An electric actuator lifts the drying tool of a cleaning robot by pulling forward on an 8 mm pin; a pair of these parts holds the pin on top of the tool's steel arm. The pin's axis lies 34 mm above the arm's flat top, and the actuator's eye, 20 mm wide, sits between the two. The pull peaks at 1,000 N for the pair. Once the tool is on the floor, the rod pushes the pin 6 mm further to the rear, and the tool must then still be free to follow the floor, which takes another 4 mm. The frame is 62 mm above the arm. It is wet and dirty there. 240 are needed a year.

Lost motion is the real task: the pin must pull firmly one way and run free for 10 mm the other way. A slot does this without a further part. It is 8.3 mm wide and runs 10 mm to the rear from the lifting position, so its front end takes the pull.

I cut the lug from 6 mm S235 by laser, slot included. Each lug carries 500 N. On the pin that is 500 / (8 x 6) = 10 MPa. At the foot, 46 mm long, the bending stress is 500 x 34 / 2,116 = 8 MPa. Strength therefore doesn't set the outline; I want a long weld and about 9 mm of steel at both ends of the slot. The lug is 46 high, well under the frame, with its upper corners rounded. It is welded to the arm and coated with it.

The model, in build123d:

```python
"""Arm lug, drawn lying flat: x points to the rear, y up from the arm's top, z through the plate. The pin lifts at x = 0."""

import math
from build123d import *

SUB = Mode.SUBTRACT
Z = Vector(0, 0, 1)
PLAN = Plane.XY


def shifted(corners, by, closed=True):
    """The corners of an outline whose sides have moved to their left by so much; the radii follow."""
    points, out = [Vector(c[0], c[1]) for c in corners], []
    for k, p in enumerate(points):
        before = p - points[k - 1] if closed or k else points[1] - p
        after = points[(k + 1) % len(points)] - p if closed or k + 1 < len(points) else before
        a, b = before.normalized(), after.normalized()
        q = p + Z.cross(a + b) * (by / (1 + a.dot(b)))
        turn, r = a.cross(b).Z, corners[k][2] if len(corners[k]) > 2 else 0
        out.append((q.X, q.Y, max(r - math.copysign(1, turn) * by, 0) if abs(turn) > 1e-9 else 0))
    return out


def run(corners, closed=True):
    """Lines and tangent arcs through rounded corners."""
    points, spans = [Vector(c[0], c[1]) for c in corners], []
    for k, p in enumerate(points):
        r = corners[k][2] if len(corners[k]) > 2 and (closed or 0 < k < len(points) - 1) else 0
        if not r:
            spans.append((p, None, p))
            continue
        a, b = (p - points[k - 1]).normalized(), (points[(k + 1) % len(points)] - p).normalized()
        half = math.radians(a.get_angle(b)) / 2
        spans.append((p - a * r * math.tan(half), p + (b - a).normalized() * r * (1 / math.cos(half) - 1), p + b * r * math.tan(half)))
    edges = []
    for k, (start, middle, end) in enumerate(spans):
        if middle is not None:
            edges.append(Edge.make_three_point_arc(start, middle, end))
        following = spans[(k + 1) % len(spans)][0]
        if (closed or k + 1 < len(spans)) and (following - end).length > 1e-6:
            edges.append(Edge.make_line(end, following))
    return edges


def outline(corners, inset=0):
    """A face from rounded corners, smaller all round by inset."""
    if sum(a[0] * b[1] - b[0] * a[1] for a, b in zip(corners, [*corners[1:], corners[0]])) < 0:
        corners = corners[::-1]
    return Face(Wire(run(shifted(corners, inset) if inset else corners)))


def prism(plane, shape, low, high, mode=Mode.ADD):
    """Extrudes an outline or a face from low to high along the plane's normal."""
    face = outline(shape) if isinstance(shape, list) else shape
    return extrude(plane.offset(low) * face, amount=high - low, dir=plane.z_dir, mode=mode)


PLATE = 6
LUG_HIGH = 34
PIN_D = 8
drop = 0
trail = 10
high = LUG_HIGH

with BuildPart() as lug:
    prism(PLAN, [(-18, 0), (18 + trail, 0), (12 + trail, high + 12, 11), (-12, high + 12, 11)], 0, PLATE)
    with BuildSketch():
        with Locations((trail / 2, high - drop / 2)):
            SlotCenterToCenter(drop + trail, PIN_D + 0.3, rotation=90 if drop else 0) if drop + trail else Circle(PIN_D / 2 + 0.15)
    extrude(amount=PLATE, mode=SUB)

result = lug.part
```
